- Each of a robot's three infrared eyes has a lamp and two receivers on one small board. Stray light from the lamp must not reach either receiver, directly or off the window ahead.
- Datum: centre of the board's component face; X across, Y toward the window.
- Light centres: one receiver at X 0, Y 0; lamp and second receiver at X ±6.5, Y 3.5. All parts are up to 8 mm high.
- The board is 34 x 18 mm. Two screws at X ±13 clamp it to posts of 4.6 mm, and this piece goes between board and posts.
- The window's frame is 20 mm ahead and can come 4 mm closer.
- Indoor use, no load beyond the clamping.
- 300,000 a year, three to a robot.

Three separate tunnels keep the lamp's direct light from both receivers, so the hood is one black moulding with two inner walls. ABS is enough, as nothing loads it.

The tunnels run forward to Y 11.5. That is 8 mm past the lamp, and light from its centre then leaves toward its neighbours at no more than 15°. Glare off the window would need 20° to reach the outer receiver, so it is stopped. Light from the far edge of a 3 mm lamp, at X 8, leaves at up to 24°, but on its way to the outer receiver it comes back across the mouth at X 8 x 14.5 / 35 - 6.5 = -3.2, and the second wall stops it. They still end well short of the moving window frame. The middle tunnel is about 6.5 mm wide and the outer ones 4.6 mm, with walls a little over 1.1 mm thick between them. The roof is 8.8 mm up and clears the parts.

The middle receiver is not safe from glare, and there the hood alone misses the brief. The window lies about 21 mm ahead, just beyond the near face of its frame, so a ray needs a slope of only 6.5 / (17.5 + 21) = 0.17, or 10°. It clears the wall by 0.8 mm on its way out and by 1.3 mm on its way back. Longer walls can't mend this, as they would have to pass Y 16, which the frame reaches. Nor can thicker ends: light from the far edge of a 3 mm lamp, at X 8, crosses the mouth at X 8 - 8 x 8 / 38.5 = 6.3, so the wall would have to hide nearly half the lamp. Thickened toward the middle receiver instead, it would have to reach X 11.5 x 5 / 38.5 = 1.5 to keep light from the lamp's near edge, at X 5, off the receiver's centre. That leaves a slit of 3 mm, and the receiver's far half would still be lit.

The cure is therefore asked of the designer of the robot's control, and must be settled before the hood is made: the two receivers are read by turns, and the lamp is lit only in the outer one's turn. It goes dark early enough for the middle receiver to settle before it is read. Glare still falls on that receiver, but never while it is read. If all three eyes keep the same turns, the rule also deals with their lamps' light off obstacles, which no hood can keep out.

A foot 1.3 mm thick spreads to both sides, with 2.5 mm holes at X ±13. The board's own screws clamp it, so it needs none of its own.

The tunnels are open below and in front. Their mouths lean 3°, so steel can shut on steel there and the mould needs no slide.

The part in CadQuery (millimetres):

```python
"""Eye hood."""

import cadquery as cq

SHUT_OFF = 3
RIB_ROOT_R = 0.5
SMALL_CLEAR_D = 2.5
EYE_HOLE_X = 13
HOOD_T, HOOD_H, HOOD_Y, HOOD_WALLS_X = 1.3, 8.8, (-1.1, 11.5), (3.8, 9.5)


def rect(x0, x1, y0, y1, r=0):
    """A workplane at z = 0 that holds the rectangle, its corners rounded by r."""
    sketch = cq.Sketch().rect(x1 - x0, y1 - y0)
    if r:
        sketch = sketch.vertices().fillet(r).reset()
    return cq.Workplane("XY", origin=((x0 + x1) / 2, (y0 + y1) / 2, 0)).placeSketch(sketch)


def make_eye_hood():
    """Three black tunnels, so that neither receiver sees the LED itself, nor the outer one its glare on the window; z = 0 lies on the board.
    The middle receiver must be read with the LED dark."""
    (y0, y1), x = HOOD_Y, HOOD_WALLS_X[1]
    hood = (
        rect(-x - HOOD_T / 2, x + HOOD_T / 2, y0 - HOOD_T, y1)
        .extrude(HOOD_H + HOOD_T, taper=0.5)
        .intersect(rect(-2 * x, 2 * x, -y1, y1).extrude(HOOD_H + HOOD_T, taper=SHUT_OFF))  # the mouths lean
        .faces(">Z").edges("|Y").fillet(RIB_ROOT_R + HOOD_T)
    )

    # the foot, with a radius where it meets the side walls
    foot_x = EYE_HOLE_X + 3
    side_x = x + HOOD_T / 2
    hood = (
        hood.union(rect(-foot_x, foot_x, 1.4 - 3.6, 1.4 + 3.6, 1).extrude(HOOD_T))
        .edges(cq.selectors.BoxSelector((-side_x - 0.2, y0 - 2, HOOD_T - 0.1), (side_x + 0.2, 6, HOOD_T + 0.1)))
        .edges("|Y")
        .fillet(RIB_ROOT_R)
    )

    walls = [-x, -HOOD_WALLS_X[0], *HOOD_WALLS_X]
    for a, b in zip(walls, walls[1:]):
        tunnel = (
            rect(a + HOOD_T / 2 - 0.08, b - HOOD_T / 2 + 0.08, y0, y1 + 1, RIB_ROOT_R + 0.2)
            .extrude(HOOD_H, taper=0.5)
            .faces(">Z").edges().fillet(RIB_ROOT_R)
        )
        hood = hood.cut(tunnel)

    holes = (
        cq.Workplane("XY")
        .pushPoints([(EYE_HOLE_X, 0), (-EYE_HOLE_X, 0)])
        .circle(SMALL_CLEAR_D / 2)
        .extrude(HOOD_T)
    )
    return hood.cut(holes)


result = make_eye_hood()
```
